Fixed under the turning aluminium link of a robot, this part hits a fixed pin at the end of the base joint's travel and passes on up to 9 kN, sideways and from either side. Measured down from the link's flat underside and out from the vertical axis, the pin's 16 mm sleeve stands at 83 mm radius from 1 to 11 mm down, and the part has to pass through a ring-shaped channel between 73 and 92 mm radius whose floor is 14.5 mm down. Contact must come when part and pin are 9° apart, centre to centre; the joint's seal lies further in, so water reaches the place, and 800 are made a year.

Contact at 9° means 83 × sin 9° = 13 mm between centres. The sleeve takes 8 of these, so the tooth is 10 mm wide. It hangs 9 mm down and meets 8 mm of the sleeve's length. Measured outwards it is 15.9 mm, which clears both walls of the channel.

At 9 kN, 5 mm below the link, the tooth bends with 9,000 × 5 / 265 = 170 MPa, which C45 stands. Screws alone shouldn't take such a blow, so the tooth grows from a foot of 15.9 × 39.9 × 10 mm that is let into the link. Between its round corners its end is flat for 8 mm, and presses the aluminium there with 9,000 / (8 × 10) = 112 MPa on average, which an A356 casting stands in its T6 temper. Two M5 screws with sunk heads only keep it from tipping out.

Tooth, outline and holes are milled from flat bar in one set-up, then the back is faced. Zinc plating keeps rust off outside the seal.

The part in build123d (millimetres):

```python
"""Stop dog, drawn upside down. The face of the foot from which the tooth stands lies on z = 0, flush with the link's underside; z points down and x outwards from the joint's axis, which is 83 mm away."""

import math
from typing import NamedTuple
from build123d import *

THREAD_PITCH = {3: 0.5, 4: 0.7, 5: 0.8, 6: 1, 8: 1.25, 10: 1.5}
CLEARANCE_HOLE = {3: 3.4, 4: 4.5, 5: 5.5, 6: 6.6, 8: 9, 10: 11}
DOG_FOOT, DOG_TOOTH, DOG_CORNER, DOG_SCREW_Y, DOG_COUNTERBORE = (16, 40, 10), (10, 9), 4, 13, (10, 5.5)  # the foot is let into the link
UP = (Align.CENTER, Align.CENTER, Align.MIN)
DOWN = (Align.CENTER, Align.CENTER, Align.MAX)


def arcs(circles, inset=0.0, least=2.0):
    """Start, middle and end of an outline's arc on each of its circles; a corner keeps the least radius."""
    normals = [math.atan2(b[1] - a[1], b[0] - a[0]) - math.acos((a[2] - b[2]) / math.dist(a[:2], b[:2])) for a, b in zip(circles, [*circles[1:], circles[0]])]
    found = []
    for (x, y, r), start, end in zip(circles, [normals[-1], *normals], normals):
        sweep = (end - start) % math.tau if r >= 0 else -((start - end) % math.tau)
        radius = r - inset
        if r >= 0 and inset > 0 and radius < least:
            shift, radius = (least - radius) / math.cos(sweep / 2), least
            x, y = x - shift * math.cos(start + sweep / 2), y - shift * math.sin(start + sweep / 2)
        found.append([(x + radius * math.cos(start + f * sweep), y + radius * math.sin(start + f * sweep)) for f in (0, 0.5, 1)])
    return found


def outline(circles, plane=Plane.XY, inset=0.0, least=2.0):
    corners = [[plane.from_local_coords(p) for p in arc] for arc in arcs(circles, inset, least)]
    edges = []
    for arc, following in zip(corners, [*corners[1:], corners[0]]):
        if (arc[0] - arc[2]).length > 1e-6:
            edges.append(Edge.make_three_point_arc(*arc))
        edges.append(Edge.make_line(arc[2], following[0]))
    return Face(Wire(edges))


def oblong(x0, x1, y0, y1, r):
    return [(x1 - r, y0 + r, r), (x1 - r, y1 - r, r), (x0 + r, y1 - r, r), (x0 + r, y0 + r, r)]


def drill(places, d, depth, above=0.0):
    with Locations(*(place * Pos(0, 0, above) for place in places)):
        Cylinder(d / 2, depth + above, align=DOWN, mode=Mode.SUBTRACT)


class Screws(NamedTuple):
    """Screws of one joint face. places: under each head, z away from the work; grip: from there to the thread; wall: tapped right through."""
    places: list
    size: int
    length: float
    grip: float
    standard: str = "ISO4762"
    wall: float = 0.0

    @property
    def mouths(self):
        return [place * Pos(0, 0, -self.grip) for place in self.places]

    @property
    def depth(self):
        return max(self.length - self.grip, self.wall + 0.2) + 2 * THREAD_PITCH[self.size]


def drill_for(screws):
    drill(screws.places, CLEARANCE_HOLE[screws.size], screws.grip)


DOG_SCREWS = Screws([Pos(0, side * DOG_SCREW_Y, -DOG_COUNTERBORE[1]) for side in (-1, 1)], 5, 12, DOG_FOOT[2] - DOG_COUNTERBORE[1])


def dog_outline(plane=Plane.XY, inset=0.0):
    return outline(oblong(-DOG_FOOT[0] / 2, DOG_FOOT[0] / 2, -DOG_FOOT[1] / 2, DOG_FOOT[1] / 2, DOG_CORNER), plane, inset, 0.5)


with BuildPart() as dog:
    extrude(dog_outline(inset=0.05), DOG_FOOT[2], dir=(0, 0, -1))
    Box(DOG_FOOT[0] - 0.1, *DOG_TOOTH, align=UP)
    drill(DOG_SCREWS.places, DOG_COUNTERBORE[0], 0, above=DOG_COUNTERBORE[1])
    drill_for(DOG_SCREWS)

result = dog.part
```
